A motor's front bearing stands out of its housing, and this part keeps it there. Measure from the bearing's front face, backwards.

- The bearing is 47 across. Its fixed outer ring offers a flat face from 38.4 to 45 diameter. The inner ring, 28.6 across, turns in the same plane.
- Round the bearing lies a recess, 66 across, with its floor at 4.3. It has three M3 threads on a 58 circle.
- The outer ring must be clamped without play, whatever the small errors in bearing and recess.
- The shaft pulls outward with up to 207 N.
- Nothing may stand more than 2 ahead of the bearing's face, as the machine's wall may begin there.
- The air may be damp, and no seal covers it.
- 30,000 are needed a year.

A turned ring would do, but a cup drawn from 1.2 mm DC01 sheet takes a few press strokes and has some spring. It is zinc plated against damp.

The land is set 4.0 mm ahead of the rim's seat, while the bearing stands 4.3 mm ahead of the floor. The rim therefore hangs 0.3 mm clear until the screws pull it down, and the clamping force goes into the outer ring even when sizes vary. The 207 N pull is 69 N a screw.

The opening is 30.2 mm and clears the turning inner ring by 0.8 mm all round. The flat land presses on the outer ring just outside 38.4 mm. Beyond it the sheet rises into a bead and turns down round the bearing, about 0.4 mm clear of it. The bead's top is 1.8 mm ahead of the bearing's face, inside the limit. The rim is 64.6 mm across, with 3.4 mm holes for the screws.

CAD program (build123d, mm):

```python
"""Front plate. Z runs backwards, and the bearing's front face is at z = -1."""

from build123d import *

RECESS_Z = 3.3
M3 = 3
M4 = 4
CLEAR = {M3: 3.4, M4: 4.5}
PLATE_CIRCLE = 58
FRONT_BEARING_Z = -1
PLATE_T, PLATE_D, PLATE_OPENING, PLATE_LAND_D = 1.2, 64.6, 30.2, 42.4
PLATE_CUP_D, PLATE_FOOT_D, PLATE_BEAD, PLATE_BEND_R = 48.7, 49.2, 1.3, 1.5
PLATE_NIP = 0.3  # the rim stands off the recess's floor, so that its screws clamp the bearing's outer ring
RIM_Z = RECESS_Z - PLATE_NIP - PLATE_T


def turned(point, degrees):
    v = Vector(*point).rotate(Axis.Z, degrees)
    return v.X, v.Y


def ring_of(point, count):
    return [turned(point, 360 * k / count) for k in range(count)]


PLATE_SCREWS = ring_of((0, PLATE_CIRCLE / 2), 3)


def plate_line():
    """The middle of the front plate's sheet: land on the bearing, bead, cup, rim."""
    land, rim = FRONT_BEARING_Z - PLATE_T / 2, RIM_Z + PLATE_T / 2
    with BuildLine() as line:
        FilletPolyline((PLATE_OPENING / 2, land), (PLATE_LAND_D / 2, land), (PLATE_CUP_D / 2, land - PLATE_BEAD),
                       (PLATE_FOOT_D / 2, rim), (PLATE_D / 2, rim), radius=PLATE_BEND_R)
    return line.edges()


def plate_form():
    line = plate_line()
    with BuildPart() as form:
        with BuildSketch(Plane.XZ):
            trace(line, line_width=PLATE_T)
        revolve(axis=Axis.Z)
    return form.part


with BuildPart() as plate:
    add(plate_form())
    with Locations(*PLATE_SCREWS):
        Hole(CLEAR[M3] / 2)

result = plate.part
```
